Outer face of a scooter wheel with a motor inside. It turns with the wheel and comes off to change the tyre. z runs outward from the tyre's mid-plane, in mm.

- Rim: bore 121, end face z 20, six M3 threads at radius 63.5, the first 30° from the valve.
- Tyre: its bead sits at radius 67 up to z 20 and needs a side wall there up to radius 77. Pressure 2.5 bar; widest at radius 90.
- Bearing: 35 outside, z 16 to 27, on a fixed axle that ends at z 27. It takes 311 N, threefold on bumps, and keeps a 0.5 air gap in the motor.
- Valve: at radius 63.75, 7.7 over its thread, with an O-ring of 9 outside diameter.
- Coil ends reach z 16.
- Visible; rain and grit.
- 40,000 a year.

One casting does three jobs: bearing seat, motor lid and tyre flange. A380 is die-cast, turned, polished and lacquered. It holds copper, so bare it would soon dull and pit in rain: the polished face gets a clear lacquer, about 0.03 mm thick. The turned seats are masked while it is sprayed.

The air gap needs bearing and rim on one axis. So the bearing's seat, 34.98 mm for a press fit, the spigot of 120.94 mm and the face at z 20 are turned in one chucking.

The tyre pushes the flange outward with about 0.25 × π × (90² − 67²) = 2.8 kN, or 470 N for each M3 screw if shared evenly. But it pushes at about radius 72, outside the screws, and the cover pries on the inner edge of the rim's face, at radius 61. With no help from the dish, each screw would take 470 × (72 − 61) / (63.5 − 61) = 2.1 kN. An M3 screw of class 10.9 bears 4.2 kN. The flange is 3.5 mm thick with a rolled lip at its edge. Further in, a flat dish 3 mm thick stays 4.5 mm clear of the coils.

If someone loosens the screws with air in the tyre, those 2.8 kN throw the cover off, and its shape gives no hint of that. So "LET AIR OUT FIRST" is cast into the dish's outer face, between the hub and the screws, in letters 4 mm high and 0.3 mm deep. They are sunk, since polishing would wear raised ones down.

A domed hub closes over the axle's end, so there is no shaft seal on this side. Six ribs tie the bearing's boss to the hub's wall. The valve's hole, 8.85 mm where the O-ring sits, lets the thread through and squeezes the O-ring.

CAD program (build123d, mm):

```python
"""Motor cover."""

import functools
import math
from build123d import *

bead_z = 20
flange_r = 77
flange_t = 3.5
hub_r, hub_z, hub_crown, cast_r = 37, 28, 32, 0.8
cover_screw_r = 63.5
cover_screws = 6
valve_r = 63.75
valve_hole = 8.6
rim_bore = 121
outer_bearing = (15, 35, 11)
outer_bearing_z = 16
cover_seat = (outer_bearing[1] - 0.02) / 2
warning, letter_r, letter_pitch = "LET AIR OUT FIRST", 49, 4.5  # the pitch in degrees
letter_key, letter_line, letter_depth = (1, 1.7), 0.6, 0.3
# Each letter's strokes run through the keys of a number pad, with 7 8 9 on top, so no font is needed
letter_strokes = {"A": "14863 46", "E": "9713 46", "F": "971 46", "I": "82", "L": "713", "O": "17931", "R": "17964 53", "S": "974631", "T": "79 82", "U": "7139"}


def sin(angle):
    return math.sin(math.radians(angle))


def cos(angle):
    return math.cos(math.radians(angle))


def tan(angle):
    return math.tan(math.radians(angle))


def polar(r, angle):
    return r * cos(angle), r * sin(angle)


def hollow_corners(face):
    """The corners of a section that point into the metal."""
    found = []
    for corner in face.vertices():
        a, b = [(e % 0) if (e @ 0 - Vector(corner)).length < 1e-4 else -(e % 1) for e in face.edges() if e.distance_to(corner) < 1e-4]
        if a.get_angle(b) < 150 and not face.is_inside(Vector(corner) + (a + b).normalized() * 0.05):
            found.append(corner)
    return found


def turned(*points, blend=0.0):
    """A solid of revolution about z, from its (radius, z) corners; a casting's hollow corners are blended."""
    with BuildPart() as body:
        with BuildSketch(Plane.XZ) as section:
            with BuildLine():
                Polyline(*points, close=True)
            make_face()
            if blend:
                fillet(hollow_corners(section.face()), blend)
        revolve(axis=Axis.Z)
    return body.part


def post(at, root, tip, d, slope=0.0):
    """An upright boss or hole from z = root to z = tip, d across at its tip and drafted toward its root."""
    body = turned((0, root), (d / 2 + abs(tip - root) * tan(slope), root), (d / 2, tip), (0, tip))
    return Pos(*at) * body


def rib(a, b, root, tip, t, slope=1.0):
    """An upright rib from a to b, t thick at its tip."""
    run, grow = Vector(b) - Vector(a), 2 * abs(tip - root) * tan(slope)
    with BuildPart() as body:
        with BuildSketch(Plane(((a[0] + b[0]) / 2, (a[1] + b[1]) / 2, root), x_dir=run, z_dir=(0, 0, tip - root))):
            Rectangle(run.length + grow, t + grow)
        extrude(amount=abs(tip - root), taper=slope)
    return body.part


cover_holes = [polar(cover_screw_r, 30 + k * 360 / cover_screws) for k in range(cover_screws)]


def motor_cover_holes():
    """The valve's thread passes through the last of them, and an O-ring seals its shank there."""
    outside = bead_z + flange_t + 0.5
    return [post(at, outside, bead_z - 1, 3.3, 3) for at in cover_holes] + [post((valve_r, 0), outside, bead_z - 3.1, valve_hole, 1.5)]


def warning_letters():
    """Sunk into the dish, clear of the hub, the screws and the valve. Their draft, 0.05 a side, is left out."""
    with BuildPart() as letters:
        with BuildSketch(Plane.XY.offset(bead_z + flange_t - letter_depth)):
            for k, letter in enumerate(warning):
                place = Rot(0, 0, letter_pitch * (len(warning) // 2 - k)) * Pos(0, letter_r, 0)
                for line in letter_strokes.get(letter, "").split():
                    keys = [int(key) - 1 for key in line]
                    spots = [Vector((n % 3 - 1) * letter_key[0], (n // 3 - 1) * letter_key[1], 0) for n in keys]
                    for a, b in zip(spots, spots[1:]):
                        run = b - a
                        with Locations(place * Pos((a + b) * 0.5)):
                            Rectangle(run.length + letter_line, letter_line, rotation=math.degrees(math.atan2(run.Y, run.X)))
        extrude(amount=letter_depth + 0.5)
    return letters.part


@functools.cache
def motor_cover_casting():
    """The wheel's bright face: a rolled lip, a flat dish and a domed hub."""
    seat, face, floor = outer_bearing[1] / 2, bead_z + flange_t, outer_bearing_z + outer_bearing[2]
    with BuildPart() as cover:
        with BuildSketch(Plane.XZ) as section:
            with BuildLine():
                Polyline((0, floor + 2.5), (13, floor + 1.4), (13.2, floor - 0.4), (seat - 0.8, floor - 0.4), (seat - 0.3, outer_bearing_z), (seat + 3.6, outer_bearing_z), (seat + 4, hub_z - 0.5), (hub_r - 3.5, hub_z - 2.3), (hub_r - 3, bead_z + 0.5),
                         (57, bead_z + 0.5), (57.2, bead_z - 3), (rim_bore / 2 + 0.3, bead_z - 3), (rim_bore / 2 + 0.5, bead_z - 0.4), (flange_r + 0.5, bead_z - 0.4), (flange_r + 0.3, face), (flange_r - 1.5, face + 1.8), (flange_r - 4, face + 1.8),
                         (flange_r - 7, face), (hub_r + 0.3, face), (hub_r, hub_z - 1), (hub_r - 1.2, hub_z))
                ThreePointArc((hub_r - 1.2, hub_z), (22, hub_crown - 1.7), (9, hub_crown - 0.5))
                Line((9, hub_crown - 0.5), (8, hub_crown + 0.4))
                TangentArc((0, hub_crown + 1.2), (8, hub_crown + 0.4), tangent=(1, 0))
                Line((0, hub_crown + 1.2), (0, floor + 2.5))
            make_face()
            fillet(hollow_corners(section.face()), cast_r)
        revolve(axis=Axis.Z)
        add([rib(polar(seat + 2.5, a), polar(hub_r - 2, a), hub_z - 0.4, bead_z + 1, 2, 3) for a in range(0, 360, 60)])
        add(motor_cover_holes(), mode=Mode.SUBTRACT)
        add(warning_letters(), mode=Mode.SUBTRACT)
    return cover.part


spigot_d = rim_bore - 0.06  # the film of sealant on it is left out

seat, floor = cover_seat, outer_bearing_z + outer_bearing[2]
with BuildPart() as cover:
    add(motor_cover_casting())
    add(turned((0, outer_bearing_z - 0.5), (seat + 1, outer_bearing_z - 0.5), (seat, outer_bearing_z + 0.5), (seat, floor), (0, floor)), mode=Mode.SUBTRACT)
    add(turned((spigot_d / 2 - 1, bead_z - 3.5), (spigot_d / 2, bead_z - 2.5), (spigot_d / 2, bead_z), (flange_r, bead_z), (flange_r, 30), (85, 30), (85, bead_z - 3.5)), mode=Mode.SUBTRACT)

result = cover.part  # the clear lacquer on its outer face, 0.03 thick, is left out
```
